When a small linear axis looks for its zero point, its slide runs gently against an end stop. Design the soft part of that stop.
- It sits on a round boss with a flat face at least 22.3 mm across; take this face as the datum.
- The boss has a bore of 19 mm, 2 mm deep. The inner 1 mm of the bore is widened to 19.9 mm.
- The moving part must touch it 2.5 mm in front of the datum. That part is a flat metal ring, 21 or 22 mm outside and at most 14 mm inside.
- A 10 mm screw turns through the middle at up to 3,600 rpm and must never touch.
- Contact is at 0.01 m/s, with up to 100 N of push.
- It must go in by hand and stay in place without glue.
- Grease is present; 0 to 50 °C.
- 12,000 a year.

A stop that must snap in, give a little and live with grease suits moulded TPU. At 12,000 a year a small mould is worthwhile, and the part needs no later work.

The flange is 22 mm across and 2.5 mm thick, which sets the contact plane. The smaller striking ring covers about 187 mm² of it, so 100 N gives 0.5 MPa.

Behind the flange a 19.2 mm spigot grips the 19 mm bore. A bead of 19.7 mm snaps into the widened part and holds 0.35 mm a side behind the edge. Its tip tapers, so a thumb can press it in. The spigot is 1.8 mm long in a 2 mm bore, so the flange always seats first.

The 14 mm hole leaves 2 mm around the turning screw. The flange's outside and the bore taper by 3° for release. The mould parts under the flange.

The part in CadQuery (millimetres):

```python
"""Buffer. z = 0 lies on the flat face of the boss; the spigot grips its bore, and the bead snaps behind it."""

import math
import cadquery as cq

CORE_DRAFT = 3  # degrees, on the bore and the flange's outside
EDGE = 0.3
BUFFER_SEAT_D = 19
BUFFER_D, BUFFER_BORE, BUFFER_T, BUFFER_SPIGOT, BUFFER_GRIP = 22, 14, 2.5, 1.8, 0.2
BEAD_D, BEAD_AT, BEAD_LAND = 19.7, 1.1, 0.1


def tan(degrees):
    return math.tan(math.radians(degrees))


grip, lean = (BUFFER_SEAT_D + BUFFER_GRIP) / 2, BUFFER_T * tan(CORE_DRAFT)
buffer = (
    cq.Workplane("XZ")
    .polyline([
        (BUFFER_BORE / 2, 0),
        (BUFFER_BORE / 2 + BUFFER_SPIGOT * tan(CORE_DRAFT), -BUFFER_SPIGOT),
        (grip - EDGE, -BUFFER_SPIGOT),
        (BEAD_D / 2, -BEAD_AT - BEAD_LAND),
        (BEAD_D / 2, -BEAD_AT),
        (grip, -BEAD_AT),
        (grip, 0),
        (BUFFER_D / 2, 0),
        (BUFFER_D / 2 - lean, BUFFER_T),
        (BUFFER_BORE / 2 + lean, BUFFER_T),
    ])
    .close()
    .revolve(360, (0, 0, 0), (0, 1, 0))
)

result = buffer
```
